- Stiffens a lift-out roof panel on a wet bench, so that it does not sag between its two rails.
- Panel: PP, 10 mm thick. Under the widest one, 1296 mm, two of these parts share about 12 kg. Each has an unbroken strip of panel about 390 mm wide above it, between openings.
- Datum: the panel's underside, which rests on the rails' tops.
- The rails' facing sides are 1147 mm apart, and the rails are 50 mm deep.
- A fan housing lies 75 mm below the datum.
- The panel is lifted straight up for filter changes; nobody stands on it.
- Clean-room air at about 20 °C, with traces of acid fumes.
- 72 a year.

Left alone, a 10 mm PP panel would sag at least 18 mm over 1147 mm under its own weight (E = 1300 MPa), and creep would add to that. Depth cures this more cheaply than a thicker panel.

The rib is a strip of 10 mm PP plate, 50 mm deep, standing on edge under the panel. Being the same plastic, it can be hot-gas welded on, and the two then bend as one T-section. With the 390 mm strip above it, I is about 530,000 mm⁴. Each rib carries about 62 N with its own weight, so the sag is 5 × 62 × 1147³ / (384 × 1300 × 530,000) = 1.8 mm before creep.

At 1143 mm long it drops between the rails with 2 mm free at each end, and the panel itself still rests on them. The 50 mm depth leaves 25 mm above the fan housing. Straight saw cuts are all it needs.

The model, in FreeCAD:

```python
"""Roof rib."""

import FreeCAD as App
import Part
from FreeCAD import Vector

ROOF_DEPTH = 1250
SKIN = 1.5
TUBE = 50
INSET = SKIN + TUBE
PLATE = 10

length = ROOF_DEPTH - 2 * INSET - 4

result = Part.makeBox(PLATE, length, 50, Vector(-PLATE / 2, -length / 2, -50))
Part.show(result)
```
